Red LED digits have to be read through this part, while the circuit round them stays out of sight. It forms most of the top face of a fingertip oximeter, and its cover will be recessed and cut to suit it.

Datum: the display's face, x forward from the body's middle.
- Display: 28 × 20 mm, centred at x −3. Lamp: x 13, y −8.
- Cover: the usable top is 54 × 28 mm. A thumb ridge takes its rear, from x −23.5 on the centreline and x −25.6 at y ±11.
- Button: shield-shaped, 9.6 mm wide, x 14.5 to 22.8, with 1.2 mm corners. It moves 0.25 mm and must not rub.
- Top face at most 4 mm above the display.
- Wiped with alcohol and scratched by pockets; no fixings or mould marks in sight.
- 300,000 a year.

A dark red tint passes the digits' light and hides the rest, so I mould the part in tinted polycarbonate, which is clear and tough. Bare polycarbonate scratches easily, though, and the face would soon turn dull in a pocket. So it gets a clear acrylic hard coat, proof against alcohol, which is sprayed on from above and cured under ultraviolet light before the lens is taped in. The coat is about 0.005 mm thick, too thin to matter to the play round the edges, and the underside stays bare for the tape.

It is 1.1 mm thick all over, since changes in thickness would show as ripples over the digits. The face is domed, with a radius of 50 mm across and 230 mm along, and tops out 3.5 mm above the display. The outline leaves 0.15 mm of play in the cover's recess. Its rear edge is hollow and follows the thumb ridge. The hole for the button is 0.35 mm larger all round, so the button runs free.

Adhesive tape on the border of the underside holds it, out of sight.

The plastic has to enter somewhere, and any gate on the edge would show. A tab of 3.5 × 1 mm therefore hangs down from the rear edge, behind the display, and takes the gate on its end. The cover needs a slot there.

The part in CadQuery (millimetres):

```python
"""Lens, in its place on the body: z = 0 is the body's underside, and the display's face lies at z = 31.4."""

import math
import cadquery as cq

LENGTH = 58
WIDTH = 32
SEAM = 17.7
CROWN = 34.9
INNER_R = 0.3
FIT = 0.15
CROWN_ACROSS = 50
CROWN_ALONG = 230
LENS_T = 1.1
CEILING = 30.2
LENS_EDGE = [(-20.8, 0), (-24.1, 11.2), (-20.1, 13.5), (-17.3, 12.6), (-3, 12.1), (15, 13), (17.4, 13.8), (21.7, 12.2), (21.6, 10.2), (25.5, 0)]
LENS_CORNER = 0.6
GATE_TAB_W, GATE_TAB_T, GATE_TAB_Z, GATE_TAB_DRAFT = 3.5, 1, 31.1, 3  # the lens is gated on the end of a tab, which hangs free under the cover
GATE_TAB_X = LENS_EDGE[0][0] + FIT + GATE_TAB_T
BUTTON_X, BUTTON_W, BUTTON_EDGE = 18.7, 9.6, (-4.2, -3.9, 2, 4.1)  # about its middle: rear edge, rear corners, front corners, tip
BUTTON_PLAY = 0.2


def crown(x, y):
    """The height of the lens's face."""
    return CROWN - x * x / (2 * CROWN_ALONG) - y * y / (2 * CROWN_ACROSS)


def dome(drop=0):
    """All that lies under the lens's crown, lowered by drop."""
    y, axis_z = WIDTH / 2 + 2, CROWN - CROWN_ALONG
    top, sag = CROWN - drop, CROWN - crown(0, y)
    return (
        cq.Workplane("YZ")
        .bezier([(-y, top - sag), (0, top + sag), (y, top - sag)])
        .lineTo(y, SEAM)
        .lineTo(-y, SEAM)
        .close()
        .revolve(18, (0, axis_z), (1, axis_z))
        .rotate((0, 0, axis_z), (0, 1, axis_z), -9)
    )


def lens_outline(edge=LENS_EDGE, corner=LENS_CORNER):
    """Hollow at the rear and sides, round at the front, with a lug at each corner."""
    half = [(x, -y) for x, y in edge]
    plan = (
        cq.Workplane("XY", origin=(0, 0, CEILING))
        .polyline(half[1:4])
        .threePointArc(half[4], half[5])
        .polyline(half[6:9], includeCurrent=True)
        .threePointArc(edge[9], edge[8])
        .polyline([edge[7], edge[6], edge[5]], includeCurrent=True)
        .threePointArc(edge[4], edge[3])
        .polyline([edge[2], edge[1]], includeCurrent=True)
        .threePointArc(edge[0], half[1])
        .close()
        .val()
    )
    return plan.fillet2D(corner, plan.Vertices())


def lens_seat():
    """All that lies under the lens, less the room for the tab at its rear edge."""
    height = CROWN - GATE_TAB_Z
    spread = 2 * height * math.tan(math.radians(GATE_TAB_DRAFT))
    tab = (
        cq.Workplane("YX", origin=((GATE_TAB_X - LENGTH) / 2, 0, CROWN))
        .rect(GATE_TAB_W + spread, GATE_TAB_X + LENGTH + spread)
        .extrude(height, taper=GATE_TAB_DRAFT)
    )
    return dome(LENS_T).cut(tab)


def button_outline():
    """A shield."""
    (rear, heel, toe, tip), half = [BUTTON_X + x for x in BUTTON_EDGE], BUTTON_W / 2
    plan = (
        cq.Workplane("XY", origin=(0, 0, CEILING))
        .moveTo(heel, -half)
        .lineTo(toe, -half)
        .threePointArc((tip, 0), (toe, half))
        .lineTo(heel, half)
        .threePointArc((rear, 0), (heel, -half))
        .close()
        .val()
    )
    return plan.fillet2D(1.2, plan.Vertices())


def prism(outline, grow):
    """The outline, grown and drawn up from the ceiling past the crown."""
    return (
        cq.Workplane("XY", origin=(0, 0, CEILING))
        .add(outline)
        .toPending()
        .offset2D(grow)
        .extrude(CROWN + 1 - CEILING)
    )


def make_lens():
    lens = (
        prism(lens_outline(), -FIT)
        .cut(prism(button_outline(), BUTTON_PLAY + FIT))
        .intersect(dome())
        .cut(lens_seat())
    )
    # the three edges where the tab meets the underside
    tab_root = cq.selectors.BoxSelector(
        (GATE_TAB_X - GATE_TAB_T, -GATE_TAB_W, GATE_TAB_Z + 1.5),
        (GATE_TAB_X + 0.5, GATE_TAB_W, GATE_TAB_Z + 2.3),
    )
    return lens.edges(tab_root).fillet(INNER_R)


result = make_lens()  # the face then gets a clear hard coat, about 0.005 thick, which isn't drawn
```
